On top of a spraying drone's hub two battery packs need a platform. Take the hub's centre as origin, x forward.

It stands on four M4 posts at x = ±75, y = ±75. Each pack is 226 × 64 × 70 mm and weighs 2 kg; they lie fore and aft at y = ±86, from x = -122 to 104, on 5 mm rubber pads of 170 × 54 mm centred at x = 0, with 9 mm holes that clear the heads of the posts' screws. Two 25 mm straps go round each pack and under the platform, at x = 0 and x = 56. Between the packs sit a satellite receiver on an M4 foot at x = -50 and a small radio taped down at x = 48. Their cables go down through grommets for 12 mm holes at x = ±82. Knobs below, 36 mm across at (0, ±135) and (±95, ±95), top out 6 mm under the platform.

The drone can pull up at 2 g. Mist and washing-down are normal. Make it light; 100 a year.

At 2 g the packs press with 4 × 9.81 × 2 = 78 N, 39 N each. Their centre lines lie only 11 mm outboard of the posts, so most of the bending comes from the 150 mm span between front and rear posts. With each pack's load put at mid-span, that is at most 39 × 150 / 4 = 1460 N mm. The strips beside a pack's window, 37 mm wide in all where the strap slots cut them, have 37 × 2² / 6 = 24.7 mm³ and see 59 MPa; 6061-T6 yields at about 240 MPa. So a flat 2 mm sheet of that aluminium does the job. It is laser-cut with every opening in one go, then anodised.

- **Outline:** 190 × 256 mm with 30 mm corners. It reaches past the pads' edges all round; the packs overhang a little at both ends.
- **Strap slots:** eight, 30 × 3 mm, 33 mm each side of a pack's centre line. That is 1 mm outside the pack, so the straps pull straight down its sides.
- **Windows:** one pair of 34 × 40 mm under each pack and four of 68 × 24 mm between them take out weight, and leave strips that join the posts.
- **Holes:** 4.5 mm for the posts and the receiver's foot, 12 mm for the two grommets.

The sheet is flat underneath, so it stays clear of the knobs.

The part in CadQuery (millimetres):

```python
"""Battery deck. x and y run from the hub's centre; z = 0 is the sheet's underside, on the posts."""

import cadquery as cq

CLEAR = {3: 3.4, 4: 4.5, 5: 5.5}  # clearance holes for metric screws
PLATE_T = 2
CABLE_HOLE = 12
DECK_HOLE_R = 82
POST_R = 106
DECK_L, DECK_W = 190, 256
DECK_WINDOW = (34, 40, 42)  # length, width, x
PACK_W = 64
PACK_Y = 86
BAND_W = 25
BANDS = (0, 56)  # where the straps lie
GNSS_X = -50

length, width, x = DECK_WINDOW
straps = [
    (band, pack_y + side * (PACK_W / 2 + 1))
    for pack_y in (-PACK_Y, PACK_Y)
    for band in BANDS
    for side in (-1, 1)
]
windows = (
    cq.Workplane("XY")
    .rarray(2 * x, 2 * PACK_Y, 2, 2)
    .rect(length, width)
    .rarray(2 * x, PACK_Y - 20, 2, 2)
    .rect(2 * length, width / 2 + 4)
    .extrude(PLATE_T)
    .edges("|Z")
    .fillet(6)
)

deck = (
    cq.Workplane("XY")
    .rect(DECK_L, DECK_W)
    .extrude(PLATE_T)
    .edges("|Z")
    .fillet(30)
    .cut(windows)
)
deck = (
    deck.pushPoints(straps)
    .slot2D(BAND_W + 5, 3)  # for the straps
    .cutThruAll()
    .polarArray(POST_R, 45, 360, 4)
    .circle(CLEAR[4] / 2)
    .cutThruAll()
    .pushPoints([(GNSS_X, 0)])
    .circle(CLEAR[4] / 2)
    .cutThruAll()
    .pushPoints([(-DECK_HOLE_R, 0), (DECK_HOLE_R, 0)])
    .circle(CABLE_HOLE / 2)
    .cutThruAll()
)

result = deck
```
